- Straightens a prosthetic finger once its lock is released.
- Sits round the knuckle axis on a plastic sleeve 6.7 mm across, in a window 7.8 mm wide.
- One end bears under a roof 4.7 mm above the axis, 4.6 mm behind it. The other bears under a bridge at the same height, 7 mm ahead of it, which swings down through 95° with the finger.
- Torque: at least 30 N mm with the finger still 9° bent, where it must lift the finger palm down and reset the lock.
- 250,000 cycles, rinsed in water, oiled.
- One for each middle finger, 200 a year. The hand's other three fingers should take the same spring, 800 in all.

The window's width limits how much wire fits, so I start there. Eight coils of 0.8 mm wire at 0.82 mm pitch are 7.4 mm long with the finger straight, and at most 7.6 mm at 95°, when a quarter turn has been added. Both go into 7.8 mm.

The mean diameter is 8.6 mm with the finger straight. E d⁴ / (64 D n) then gives about 0.3 N mm a degree. Fitted with 110° of preload, of which up to 13° is lost as the coil settles, it gives about 32 N mm at 9°. That is just enough.

Bending winds the coil tighter: its bore shrinks to about 7.5 mm, still clear of the 6.7 mm sleeve. At 95° the wire carries about 61 N mm, or 1,210 MPa, and the coil's curvature raises that to about 1,300 MPa on its inside. That asks for hard-drawn 301, which also stands rinsing; its life is still to be tested. Two straight legs, 4.6 and 7 mm long, reach the roof and the bridge without hooks.

The program draws the spring free, as it is to be coiled. Coiled to the shape that it takes in the straight finger, it would have no preload: at 9° it would give about 3 N mm instead of 30, and would not straighten the finger. So the free coil has 110° less: 7.69 turns at 8.94 mm mean diameter, with the front leg turned up 110° from where it lies in the straight finger. Its pitch is 0.85 mm, which closes to 0.82 mm as the spring is wound into place.

CAD program (build123d, mm):

```python
"""Middle spring."""

import cmath
import math
from build123d import *

def turn(degrees):
    return cmath.rect(1, math.radians(degrees))


def xy(p):
    return p.real, p.imag


WIRE = 0.8
COIL_R = 4.3
COILS = 8
COIL_PITCH = 0.82
PRELOAD = 110  # the coil's sizes above are as fitted in the straight finger, wound so far from its free shape
FREE_COILS = COILS - PRELOAD / 360
FREE_R, FREE_PITCH = COIL_R * COILS / FREE_COILS, COIL_PITCH * COILS / FREE_COILS
BASE_LEG, LINK_LEG = 4.6, 7


def spring_path():
    """Tip of the leg for the window's roof, start and end of the coil, tip of the leg for the bridge."""
    z, out = FREE_COILS * FREE_PITCH / 2, turn(PRELOAD)
    return [(-BASE_LEG, FREE_R, z), (0, FREE_R, z), (*xy(FREE_R * 1j * out), -z), (*xy(complex(LINK_LEG, FREE_R) * out), -z)]


def make_return_spring():
    """One spring for all fingers, drawn free, as it is coiled."""
    tail, start, end, head = spring_path()
    with BuildPart() as spring:
        coil = Edge.make_helix(FREE_PITCH, 2 * start[2], FREE_R).moved(Pos(0, 0, start[2]) * Rot(0, 0, 90) * Rot(180, 0, 0))
        with BuildSketch(Plane(start, z_dir=coil % 0)):
            Circle(WIRE / 2)
        sweep(path=coil, is_frenet=True)
        for cut, (a, b) in zip(spring.faces().filter_by(GeomType.PLANE).sort_by(Axis.Z), ((end, head), (start, tail))):
            extrude(cut, math.dist(a, b), dir=Vector(b) - Vector(a))
    return spring.part


result = make_return_spring()
```
